Please design the rear cover of the robot's left foot. Datum: the leg post's axis at floor level, x outward and y rearward, along a foot that is turned out by 8°. The robot's mid-plane is 110 mm inward of the post, and the right foot, its mirror image, passes close by at every step.

- The front cover's outer faces are at x = −81 and 104 and at 139 mm height. Its inner side ends at y = 96, its outer side at y = 144. Yours overlaps it.
- A drive wheel, 90 × 26 mm, stands at x = 69, y = 167, turned 8° to the foot. Its tyre reaches back to y = 213.
- The leg's slanted rear face crosses the top of the foot at y = 68 and rocks ±12° about an axis 115 mm up. The gap there must take no finger.
- M4 nuts face outward at (103.2, 110) and rearward at (28, 217.2), both 42 mm up.

It carries no load. One a year, for indoor use.

One light cover without load means folded sheet: 0.8 mm 5052-H32, laser-cut, with four walls and a lip bent from the top panel. It fits over the front cover and shares its outer screw, so a second screw at the back is enough.

The inner wall decides the shape. Because the foot is turned out, a square rear corner would cross the robot's mid-plane by 1 mm and hit the other heel. I slant that wall from x = −82 at y = 98 to x = 5 at y = 218. The nearest point is then 15 mm from the mid-plane, and the heels pass with 31 mm between them.

The back wall at y = 218 leaves 4 mm behind the tyre. The top begins at y = 72, a few millimetres from the leg's face. Its edge is turned under, 7 mm down and 4 mm back, so hardly any raw sheet edge faces the moving leg. The walls end 22 mm above the floor.

The part in CadQuery (millimetres):

```python
"""Heel left."""

import math
import cadquery as cq

SKIN, SKIN_R = 0.8, 1.0  # covers: thickness and inside radius
SEAM = 0.4  # open seam between two flanges
CLEAR = {3: 3.4, 4: 4.5, 5: 5.5, 6: 6.6, 8: 8.4}
FOOT_X, FOOT_Z = (-81, 104), (22, 139)
FOOT_LIP, FOOT_LIP_X = (4, 7), (-68, 72)  # the top's front edge is turned under: back and down; from x, to x
HEEL, HEEL_TAPER = (72, 218), (5, 98)  # the heel holds the drive wheel; its inner side slants from that y to that x, so that the heels pass each other
FOOT_SCREW_Y, HEEL_SCREW_X, FOOT_SCREW_Z = (-140, 110), 28, 42

OUTER_R = SKIN_R + SKIN  # outside radius of the bends
RELIEF_R = OUTER_R * math.sqrt(2) + 0.6  # a round relief where two bends meet
BEND_END = math.sqrt(RELIEF_R**2 - OUTER_R**2)  # from a corner to the end of the bend beside it


def make_top(plan, high):
    """The flat top, set back for the bends around it."""
    front = HEEL[0] - OUTER_R
    points = [(plan[0][0], front), *plan[1:-1], (plan[-1][0], front)]
    top = cq.Workplane("XY", origin=(0, 0, high)).polyline(points).close().offset2D(-OUTER_R, "intersection").extrude(-SKIN)
    reliefs = cq.Workplane("XY", origin=(0, 0, high)).pushPoints(plan[1:-1]).circle(RELIEF_R).extrude(-SKIN)
    return top.cut(reliefs)


def make_flange(a, way, length, height, gaps, corners):
    """A side that hangs from the top's edge at a; gaps: open seams at its ends; corners: whether another bend meets it there."""
    outward = cq.Vector(0, 0, 1).cross(way)
    plane = cq.Plane(origin=a, xDir=way, normal=outward)  # local y runs down
    flange = (
        cq.Workplane(plane)
        .moveTo(gaps[0], OUTER_R)
        .rect(length - sum(gaps), height - OUTER_R, centered=False)
        .extrude(-SKIN)
    )
    spots = [(s, 0) for s, corner in zip((0, length), corners) if corner]
    flange = flange.cut(cq.Workplane(plane).pushPoints(spots).circle(RELIEF_R).extrude(-SKIN))

    start, end = (BEND_END if corner else 0 for corner in corners)
    mid = math.sqrt(0.5)
    bend = (
        cq.Workplane(cq.Plane(origin=a + way * start, xDir=outward, normal=way))
        .moveTo(-OUTER_R, 0)
        .threePointArc((-OUTER_R + OUTER_R * mid, -OUTER_R + OUTER_R * mid), (0, -OUTER_R))
        .lineTo(-SKIN, -OUTER_R)
        .threePointArc((-OUTER_R + SKIN_R * mid, -OUTER_R + SKIN_R * mid), (-OUTER_R, -SKIN))
        .close()
        .extrude(length - start - end)
    )
    return flange.union(bend)


def make_lip(high, angle, back):
    """The lip with its bend, turned under by angle."""

    def on_bend(r, turn):
        a = math.pi / 2 + turn
        return HEEL[0] + back + r * math.cos(a), high - OUTER_R + r * math.sin(a)

    tip = (HEEL[0] + FOOT_LIP[0], high - FOOT_LIP[1])
    inside = (tip[0] + SKIN * math.sin(angle), tip[1] - SKIN * math.cos(angle))
    return (
        cq.Workplane("YZ", origin=(FOOT_LIP_X[0], 0, 0))
        .moveTo(*on_bend(OUTER_R, 0))
        .threePointArc(on_bend(OUTER_R, angle / 2), on_bend(OUTER_R, angle))
        .lineTo(*tip)
        .lineTo(*inside)
        .lineTo(*on_bend(SKIN_R, angle))
        .threePointArc(on_bend(SKIN_R, angle / 2), on_bend(SKIN_R, 0))
        .close()
        .extrude(FOOT_LIP_X[1] - FOOT_LIP_X[0])
        .faces("<Z")
        .edges("not |X")
        .fillet(2)
    )


def make_heel_left():
    x, low, high = (FOOT_X[0] - SKIN, FOOT_X[1] + SKIN), FOOT_Z[0], FOOT_Z[1] + SKIN
    plan = [(x[0], HEEL[0]), (x[0], HEEL_TAPER[1]), (HEEL_TAPER[0], HEEL[1]), (x[1], HEEL[1]), (x[1], HEEL[0])]
    heel = make_top(plan, high)

    # the top's front edge, with a relief slot at each end of the lip
    angle = math.pi - math.atan2(FOOT_LIP[1], FOOT_LIP[0])
    back = OUTER_R * math.tan(angle / 2)
    front = cq.Workplane("XY", origin=(0, HEEL[0], high))
    heel = heel.cut(
        front.moveTo(FOOT_LIP_X[0], 0).rect(FOOT_LIP_X[1] - FOOT_LIP_X[0], back, centered=False).extrude(-SKIN)
    )
    heel = heel.cut(
        front.pushPoints([(FOOT_LIP_X[0] - 1, 0), (FOOT_LIP_X[1], 0)]).rect(1, back + 0.5, centered=False).extrude(-SKIN)
    )
    heel = heel.union(make_lip(high, angle, back))

    # inner, slant, back and outer sides
    points = [cq.Vector(*p, high) for p in plan]
    sides = [b - a for a, b in zip(points, points[1:])]
    gaps = [0]
    for side, following in zip(sides, sides[1:]):
        half = side.getAngle(following) / 2
        gaps.append(SKIN * math.tan(half) + SEAM / 2 / math.cos(half))
    gaps.append(0)
    for i, side in enumerate(sides):
        corners = (i > 0, i < len(sides) - 1)
        heel = heel.union(make_flange(points[i], side.normalized(), side.Length, high - low, gaps[i:i + 2], corners))

    # screw holes in the outer side and the back
    heel = heel.cut(
        cq.Workplane("YZ", origin=(0, FOOT_SCREW_Y[1], FOOT_SCREW_Z)).circle(CLEAR[4] / 2).extrude(x[1] + 1)
    )
    heel = heel.cut(
        cq.Workplane("XZ", origin=(HEEL_SCREW_X, 0, FOOT_SCREW_Z)).circle(CLEAR[4] / 2).extrude(-HEEL[1] - 1)
    )
    return heel


result = make_heel_left()
```
